Along each long side of a 4.4 m substation, a rail ties the tops of walls and posts together and carries the removable roof.

Datum: mid-length, the wall's outer face (y = 0, inward positive) and the wall's top; x runs right, seen from outside.

- Front fixings, for 4.8 mm sheet screws driven from above: y = 20 at x = -2000.5, -1320.5, 306.5, 986.5; y = 56 at x = -1103, 209, 1120.
- Rear: y = 20 at x = -1991, -1311, -986.5, -306.5, 1320.5, 2000.5; y = 56 at x = -1120, -209, 1103.
- The ceiling rests 40 mm up. M6 roof bolts, worked from the room: y = 98, x = ±575, ±1725.
- Half the roof's weight, about 2 kN.
- Close the gap between wall and ceiling; hold a 15 mm cable bundle on the room side.
- Room: 4400 mm long, y up to 116.
- 400 a year, one pattern for both sides.

The two sets of fasteners are worked from opposite sides: the wall screws from above before the roof is on, the roof bolts from the room afterwards. A Z section suits both. Its lower flange points outward and is open above; its upper flange points inward and is open below.

The rail is 2 mm DX51D, laser cut, folded and powder coated. The web stands 72 mm in from the wall's face and is 40 mm high, so it fills the gap up to the ceiling. At 4392 mm it is one length, without a joint to align, and stays 4 mm short of each end.

Both sides' screw patterns are cut in every rail: 16 holes of 5.5 mm, of which the front uses seven and the rear nine. The roof bolts have 8 mm holes, which give a welded roof 1 mm of play each way.

The cables lie in the corner under the upper flange, tied through 13 pairs of slots in the web, 320 mm apart.

CAD program (build123d, mm):

```python
"""Side top rail."""

from build123d import *

def about(size, middle=0):
    return middle - size / 2, middle + size / 2


def row(count, pitch, middle=0):
    return [middle + (k - (count - 1) / 2) * pitch for k in range(count)]


def grid(first, second):
    return [(a, b) for a in first for b in second]


LENGTH = 4400
WIDTH = 2700
OVERHANG = 100
WALL = 40
FRAME_T = 2
WIDE_RADIUS = 5
CLEAR = 5.5
DOOR_X = -465  # middle of the transformer doors and of the transformer
LEAF = 650
CORRIDOR_LEAF = 1050
GAP = 4
PAIR = 2 * LEAF + 3 * GAP
CORRIDOR = CORRIDOR_LEAF + 2 * GAP
CORRIDOR_X = LENGTH / 2 - WALL - CORRIDOR / 2
WALLS = {"MV": (-LENGTH / 2, DOOR_X - PAIR / 2), "Middle": (DOOR_X + PAIR / 2, CORRIDOR_X - CORRIDOR / 2), "LV": (CORRIDOR_X - CORRIDOR / 2, LENGTH / 2)}
POST_BOLT = 56
POST_SCREW = 18
WALL_BOLTS, WALL_BOLT_Y = (-340, 340), 20
ROOF_X = LENGTH / 2 + OVERHANG
ROOF_SHEET = ROOF_X / 2
TOP_RAIL = 40
RAIL_WEB = 72
RAIL_REACH = 115
RAFTERS, ROOF_BOLT_Y = row(7, ROOF_SHEET / 2), WIDTH / 2 - 98
TIE_SLOT = (8, 3)
TIE_SLOTS = 10
RAIL_TIES = row(13, 320)
RAIL_TIE_Z = 19
CUT = Mode.SUBTRACT


def push(sketch, axis, span, mode=Mode.ADD, at=Location()):
    """Extrudes a sketch over a span."""
    plane = {"X": Plane.YZ.offset(min(span)), "Y": Plane.XZ.offset(-max(span)), "Z": Plane.XY.offset(min(span))}[axis]
    plane = Plane(at * plane.location)
    extrude(plane * sketch, amount=abs(span[1] - span[0]), dir=plane.z_dir, mode=mode)


def rod(d, axis, span, spots=((0, 0),), mode=Mode.ADD):
    with BuildSketch() as sketch:
        with Locations(*spots):
            Circle(d / 2)
    push(sketch.sketch, axis, span, mode)


def drill(d, axis, span, spots=((0, 0),)):
    rod(d, axis, span, spots, CUT)


def pad(size, axis, span, spots=((0, 0),), radius=0, turn=0, mode=Mode.ADD):
    with BuildSketch() as sketch:
        with Locations(*spots):
            if radius * 2 == min(size):
                SlotOverall(max(size), min(size), rotation=turn + 90 * (size[1] > size[0]))
            elif radius:
                RectangleRounded(*size, radius, rotation=turn)
            else:
                Rectangle(*size, rotation=turn)
    push(sketch.sketch, axis, span, mode)


def window(size, axis, span, spots=((0, 0),), radius=0, turn=0):
    pad(size, axis, span, spots, radius, turn, CUT)


def tie_slots(span, spots, upright=False):
    """Pairs of slots through a web that faces y, for a bundle along x or an upright one."""
    slots = [(x + off * upright, z + off * (not upright)) for x, z in spots for off in about(TIE_SLOTS)]
    window(TIE_SLOT, "Y", span, slots, TIE_SLOT[1] / 2, 90 * upright)


def bent(points, t, axis, span, radius=None, at=Location()):
    """A bent strip. One face follows the points; the metal lies to their left, or to their right if t is negative. Inside radius: as given, or else one thickness."""
    points, radius = [Vector(p) for p in points], radius or abs(t)
    ways = [(b - a).normalized() for a, b in zip(points, points[1:])]
    lefts = [Vector(-way.Y, way.X) for way in ways]
    edges = [Edge.make_line(points[k], points[k] + lefts[k] * t) for k in (0, -1)]
    for off in (0, t):
        last = points[0] + lefts[0] * off
        for corner, a, b in zip(points[1:], lefts, lefts[1:]):
            reach = max(t, 0) + radius if a.cross(b).Z > 0 else min(t, 0) - radius
            centre = corner + (a + b) * (reach / (1 + a.dot(b)))
            arc = [centre + left * (off - reach) for left in (a, (a + b).normalized(), b)]
            edges += [Edge.make_line(last, arc[0]), Edge.make_three_point_arc(*arc)]
            last = arc[2]
        edges.append(Edge.make_line(last, points[-1] + lefts[-1] * off))
    push(Face(Wire(edges)), axis, span, at=at)


def side_fixings(hand, beside=0):
    """Where the walls and posts of the front (1) or the rear (-1) are screwed to base and top rail."""
    walls = [(sum(WALLS[name]) / 2 + x, WALL_BOLT_Y) for name in WALLS if hand < 0 or name != "LV" for x in WALL_BOLTS]
    posts = [(x + beside, POST_BOLT) for x in (*about(PAIR, DOOR_X), WALLS["LV"][0])]
    return [(hand * x, y) for x, y in walls + posts]


length = LENGTH - 8
fixings = side_fixings(1, POST_SCREW) + side_fixings(-1, POST_SCREW)
ties = RAIL_TIES
roof_bolts = RAFTERS[::2]

with BuildPart() as p:
    bent([(4, 0), (RAIL_WEB, 0), (RAIL_WEB, TOP_RAIL - FRAME_T), (RAIL_REACH, TOP_RAIL - FRAME_T)], FRAME_T, "X", about(length), WIDE_RADIUS)
    drill(CLEAR, "Z", (0, FRAME_T), fixings)
    tie_slots((0, RAIL_WEB), grid(ties, [RAIL_TIE_Z]))
    for x in roof_bolts:
        drill(8, "Z", (0, TOP_RAIL), [(x, WIDTH / 2 - ROOF_BOLT_Y)])

result = p.part
```
